Two contactors stand side by side, and a rocker between them blocks one while the other is closed. Two of these parts, of one design, form the case that carries the rocker. Sizes are in mm from the rocker's axis.

- The contactors' sides are 18 apart and 93 high, 58 long beside the windows and 87 at the top. They stand on a plate 83.6 behind the axis.
- Each side has a window, 10 wide and 12 high, centred 27 behind the axis. The case is located by these windows.
- The polyester rocker is 4 thick, with 4 mm trunnions, 10 long overall. Its shank is 7 wide and reaches 31 behind the axis. Its arms pass out through both windows.
- It swings 2.6 degrees each way, and its shank must stay clear of the case's sides.
- A blocked contactor strikes it with an estimated 160 N. With the side thrust, the pivot takes about 180 N.
- Dry, 40 °C outside the enclosure, road shocks.
- 40,000 a year.

Splitting the case through the rocker's axis gives two equal halves, each 9 deep, so one mould makes both. Each has a peg at one end and a hole at the other, 48 apart, and fits its twin when turned round. The halves are then welded ultrasonically.

**Seam.** Between two flat rims nothing would start the melt, and the weld would be weak and uneven. So the rim has a pointed ridge, 0.5 high and 0.6 wide at its foot, which melts first. It runs only round the peg's half of the rim (x above 0), so that it meets the plain half of its twin, and it stops just short of the corners. Its section of 0.5 x 0.6 / 2 = 0.15 mm² spreads to a film of about 0.08 on the rim, 2 wide. The contactors' fixing holes have 0.3 of play, which takes this up. Damp nylon foams in a weld, so the halves are welded fresh from the mould.

**Pivot.** Two ribs, 2.4 thick and 4.4 apart at the seam, guide the rocker. Half-round seats in them close to 4.2 holes for the trunnions. The load is 180 / (2 x 2.4 x 4) = 9 MPa, which glass-filled nylon carries. The ribs run into the top wall, which stiffens them.

**Swing.** The inside is 7 deep in each half, 3.5 more than half the shank. The shank's end moves 31 x sin 2.6° = 1.4, so it stays clear.

**Windows.** A spigot of 9.8 x 11.8 enters each contactor by 2.5 and locates the case. The opening through it is 5.6 wide, which leaves 0.8 on each side of the rocker.

Walls are 2 thick, with half a degree of draft.

The part in CadQuery (millimetres):

```python
"""Interlock shell. One of two like halves; z = 0 is their seam, and the rocker's axis is x."""

from math import asin, atan2, cos, hypot, radians, tan
import cadquery as cq

DRAFT = 0.5
WALL = 2.5
SPACING = 85  # of the contactors, from middle to middle
BODY_W = 67
POLE_XS = (-11, 6, 23)
POLE_W = 14
SIDE_X = POLE_XS[2] + POLE_W / 2
PEG_D = 3
PLAY, SLIP = 0.3, 0.2
FREE = 2.3
FOOT_Z = 62
LOCK_W, LOCK_L, LOCK_H, LOCK_WALL, LOCK_STEP = SPACING - BODY_W, 64, 90, 2, (27, 0.5)
PORT = (10, 12)
ROCKER_ARM = 12.5
ROCKER_DROP = 26
ROCKER_W = 4
NOSE_R = 1.5
TRUNNION_D = 4
RIDGE_W, RIDGE_H = 0.6, 0.5  # of the ridge that starts the weld, at its foot and up to its point
NOSE_REACH, NOSE_ANGLE = hypot(ROCKER_ARM, ROCKER_DROP), atan2(ROCKER_ARM, ROCKER_DROP)
SWING = NOSE_ANGLE - asin((SPACING / 2 - SIDE_X + PLAY - NOSE_R) / NOSE_REACH)  # until the tip of one arm lies against the moving part of the closed contactor
ROCKER_Z = round(FOOT_Z - FREE - NOSE_R + NOSE_REACH * cos(NOSE_ANGLE + SWING), 1)
PORT_Z = ROCKER_Z - ROCKER_DROP - 1

half, top, port_y, peg_x = LOCK_W / 2, LOCK_H - ROCKER_Z, PORT_Z - ROCKER_Z, LOCK_L / 2 - 8
middle, slot = (0, top - LOCK_H / 2, 0), ROCKER_W + PLAY
floor = half - LOCK_WALL
flare = 2 * half * tan(radians(DRAFT))  # the step widens by this from the seam to the outside

outline = cq.Sketch().rect(LOCK_L, LOCK_H).vertices().fillet(2)
pocket = cq.Sketch().rect(LOCK_L - 2 * LOCK_WALL, LOCK_H - 2 * LOCK_WALL).vertices().fillet(1)

shell = cq.Workplane("XY", origin=middle).placeSketch(outline).extrude(half, taper=DRAFT)
shell = shell.cut(cq.Workplane("XY", origin=middle).placeSketch(pocket).extrude(floor, taper=DRAFT))
shell = shell.cut(
    cq.Workplane("XY", origin=(0, top, half))
    .rect(LOCK_STEP[0] + flare, 2 * LOCK_STEP[1] + flare)
    .extrude(-half, taper=DRAFT)
)

# bearings of the rocker
shell = shell.union(
    cq.Workplane("XY", origin=(0, 0, floor))
    .pushPoints([(s * (slot + WALL) / 2, 0) for s in (-1, 1)])
    .rect(WALL, 2 * top - 3)
    .extrude(-floor, taper=DRAFT)
)
shell = shell.cut(cq.Workplane("YZ").circle((TRUNNION_D + SLIP) / 2).extrude(PORT[0], both=True))

# spigot in the contactor's window
shell = shell.union(
    cq.Workplane("XY", origin=(0, port_y, half))
    .rect(PORT[0] - SLIP, PORT[1] - SLIP)
    .extrude(WALL, taper=DRAFT)
)
shell = shell.cut(
    cq.Workplane("XY", origin=(0, port_y, 0))
    .rect(slot + 1.5, PORT[1] - 3)
    .extrude(half + WALL, taper=DRAFT)
)

# peg and socket
shell = shell.union(
    cq.Workplane("XY", origin=(0, port_y, floor))
    .pushPoints([(-peg_x, 0), (peg_x, 0)])
    .circle(PEG_D)
    .extrude(-floor, taper=DRAFT)
)
shell = shell.union(
    cq.Workplane("XY", origin=(peg_x, port_y, -PEG_D)).circle((PEG_D - SLIP) / 2).extrude(PEG_D)
)
shell = shell.cut(cq.Workplane("XY", origin=(-peg_x, port_y, 0)).circle(PEG_D / 2).extrude(floor))
shell = shell.cut(
    cq.Workplane("XY", origin=(peg_x, port_y, half))
    .circle(PEG_D / 2)
    .extrude(LOCK_WALL - half, taper=DRAFT)
)

# ridge that starts the weld, on the peg's half of the rim alone, so that it meets the twin's plain half
ridge = [(-RIDGE_W / 2, 0), (RIDGE_W / 2, 0), (0, -RIDGE_H)]
for y in (top - (LOCK_WALL + LOCK_STEP[1]) / 2, top - LOCK_H + LOCK_WALL / 2):  # the upper run is centred on the wall below the step
    shell = shell.union(
        cq.Workplane("YZ", origin=(0, y, 0)).polyline(ridge).close().extrude(LOCK_L / 2 - LOCK_WALL)
    )
shell = shell.union(
    cq.Workplane("XZ", origin=((LOCK_L - LOCK_WALL) / 2, middle[1], 0))
    .polyline(ridge)
    .close()
    .extrude(LOCK_H / 2 - LOCK_WALL, both=True)
)

result = shell
```
